Two satellite antennas give a facade-washing drone its heading. Each stands in the open on an arm's end and needs a hood against rain and high-pressure mist. Heights are from the shoulder that the hood rests on, in mm.

- Shoulder: 34 across. Above it stands a boss, 30 across and 3 high.
- Antenna: upright on the boss and on the same axis, 27 across, top at 41. It is fitted first, and the hood is lowered over it.
- Plastic close by shifts the antenna's tuning. Keep 5 of air round it, except along its lowest 10, and 4 above it.
- The hood must let satellite signals through from the sides and above.
- 240 a year.

Signals have to pass, so metal and carbon-filled plastics are out. PA12 is laser-sintered, which allows a hood wider than its mouth without a split core; the powder leaves through the mouth. Vapour smoothing seals it.

The mouth is 30.2 across and 4 deep. It centres on the boss, gives a glue joint and still clears the 27 mm antenna. The foot is 34 across, like the shoulder.

From there the hood steps out to 48 at a height of 12. Inside it is 44.6 across at 11 and tapers to 40 at 42, so at least 6.5 mm of air surrounds the antenna above its lowest part. The roof's underside stands at 45.4, 4.4 above the antenna.

Walls are 1.4 to 1.8 mm in the upper part, and the roof is 1.6. The top edge is bevelled from 43 to 37 across.

CAD program (CadQuery, mm):

```python
"""Satellite cap."""

import cadquery as cq

CAP_SEAT = 30

# (diameter, height)
outside = [(34, 0), (35, 7), (47, 9), (48, 12), (43, 43), (37, 47)]
bore = [(CAP_SEAT + 0.2, 0), (CAP_SEAT + 0.2, 4), (32, 8.5), (44.6, 11), (40, 42), (36, 45.4), (0, 45.4), (0, 47)]

result = (
    cq.Workplane("XZ")
    .polyline([(d / 2, h) for d, h in outside + bore[::-1]])
    .close()
    .revolve(360, (0, 0), (0, 1))
)
```
